A ram rises 330 mm inside a column, and two slotted light barriers must go dark when it comes within 10 mm of either end; this part moves with the ram and cuts their beams. Measure forward from the column's back face and up from its floor, with the ram at the bottom. The ram's flat aluminium flange extends from 36 to 78 mm forward and from 50 to 170 mm up, with flush screw heads 13.5 mm across at 46 and 66 mm forward, 62, 110 and 158 mm up. The barriers' slots are 6 mm wide, with mouths at 33.5 mm and floors at 24.5 mm forward, and their middle plane lies 0.75 mm outside the flange's face. The beams are 168 and 512 mm up. It runs at 500 mm/s in clean air, and 200 are needed a year.

The head that cuts the beams must span 168 - 10 = 158 mm to 512 - 320 = 192 mm, both measured with the ram down. That puts it partly above the flange, so it needs a foot to hold it.

The foot is 10 mm wide and stops 37 mm from the column's back, outside the slots' mouths. If it were as wide as the head, it would darken the lower beam far too early. The head reaches to 26.5 mm, which is 7 mm into the slot and 2 mm short of its floor.

Both are one flat piece of 1.5 mm stainless sheet, laser cut and tumbled, which leaves 2.25 mm free on each side of the slot. Two countersunk M2 screws at 126 and 142 mm fit between the flange's larger screw heads, and the sheet lies flat over the upper one.

The model, in FreeCAD:

```python
"""Upper flag. Forward from the column's back face is -X, up from its floor is Z, and Y runs outward from the ram's middle, with the flange's face at 159."""

import FreeCAD as App
import Part
from FreeCAD import Vector

BACK_T = 12
SHEET = 1.5
SENSOR_BAR_T = 6
RAM_HALF = 151
WING_FLANGE = 8
FLAG_L = 34
FLAG_TIP = 8.5
UPPER_FLAG_Z = 158
UPPER_FLAG_X = -42
Y = Vector(0, 1, 0)

UPPER_FLAG_Y = RAM_HALF + WING_FLANGE + SHEET / 2
UPPER_FLAG_SCREWS = [Vector(UPPER_FLAG_X, UPPER_FLAG_Y + SHEET / 2, z) for z in (126, 142)]


def drill(shape, profile, places):
    """Holes of one profile (radius, depth) at places."""
    points = [Vector(0, -profile[0][1], 0), *(Vector(r, -depth, 0) for r, depth in profile), Vector(0, -profile[-1][1], 0)]
    tool = Part.Face(Part.makePolygon([*points, points[0]])).revolve(Vector(0, 0, 0), Y, 360)
    return shape.cut([tool.translated(place) for place in places])


def clear(shape, screws):
    """Clearance holes, with their countersinks."""
    d = 2
    r, head = 2.4 / 2, 1.12 * d
    return drill(shape, [(head, 0), (r, head - r), (r, SHEET)], screws)


front, back = UPPER_FLAG_X - 5, UPPER_FLAG_X + 5
tip, low = -BACK_T - SENSOR_BAR_T - FLAG_TIP, UPPER_FLAG_SCREWS[0].z - 5
outline = [(front, low), (back, low), (back, UPPER_FLAG_Z), (tip, UPPER_FLAG_Z), (tip, UPPER_FLAG_Z + FLAG_L), (front, UPPER_FLAG_Z + FLAG_L)]
points = [Vector(x, UPPER_FLAG_Y - SHEET / 2, z) for x, z in outline]
flag = Part.Face(Part.makePolygon([*points, points[0]])).extrude(Y * SHEET)
flag = flag.makeFillet(1, [e for e in flag.Edges if e.BoundBox.YLength > SHEET / 2])
flag = clear(flag, UPPER_FLAG_SCREWS)

result = flag
Part.show(result)
```
